Printing pressure reaches the felt of an etching press through the outer tube of its upper roller. We build 400 presses a year, with one such tube in each.

- The nip must cover plates 240 mm wide with some margin. The opposite roller's face is 270 mm.
- At each end a steel disc, 95.95 mm across and 8 mm thick, is to be let in flush and welded. It needs a step to stop against.
- The discs sit on a shaft with centre holes. Their outer faces are 280 mm apart.
- Load along the nip: 2.5 kN in use, 8 kN when overtightened.
- Nearby tie bars leave a radius of 88 mm around the shaft.
- The face touches damp felt and is wiped with soapy water and white spirit. It must run true to the shaft and must not cut the felt.
- Two people carry the press, so weight counts.

Weight rules out a solid roller: 100 mm across and 280 mm long, it would be 17 kg. As a tube with a 94 mm bore the shell is 2 kg. It is turned from S235 tube, which welds to the discs.

As a beam it hardly bends: 2.5 kN spread between the discs bows it by about 0.003 mm. Flattening of the 3 mm wall midway between them will be larger and is to be tested.

Each end has a counterbore 96 mm across and 8 mm deep. It centres the disc with 0.05 mm of play, sets it flush and leaves a 1 mm step as its stop. The wall there is still 2 mm.

Play and weld shrinkage would leave the face out of true, so 0.3 mm is left on it and ground off between the shaft's centres after welding. Then it is chromed against damp and wiping. The edges have 0.5 mm chamfers to spare the felt.

The part in CadQuery (millimetres):

```python
"""Top shell."""

import cadquery as cq

DISC_T = 8
EDGE = 0.5
TOP_D, TOP_FACE = 100, 280
TOP_BORE, TOP_SEAT = 94, 96

d = TOP_D
face = TOP_FACE
bore = TOP_BORE
seat = TOP_SEAT

shell = (
    cq.Workplane("XY")
    .cylinder(face, d / 2)
    .faces("|Z")
    .edges()
    .chamfer(EDGE)
    .faces(">Z")
    .workplane()
    .cboreHole(bore, seat, DISC_T)
    .faces("<Z")
    .workplane()
    .circle(seat / 2)
    .cutBlind(-DISC_T)
)

result = shell
```
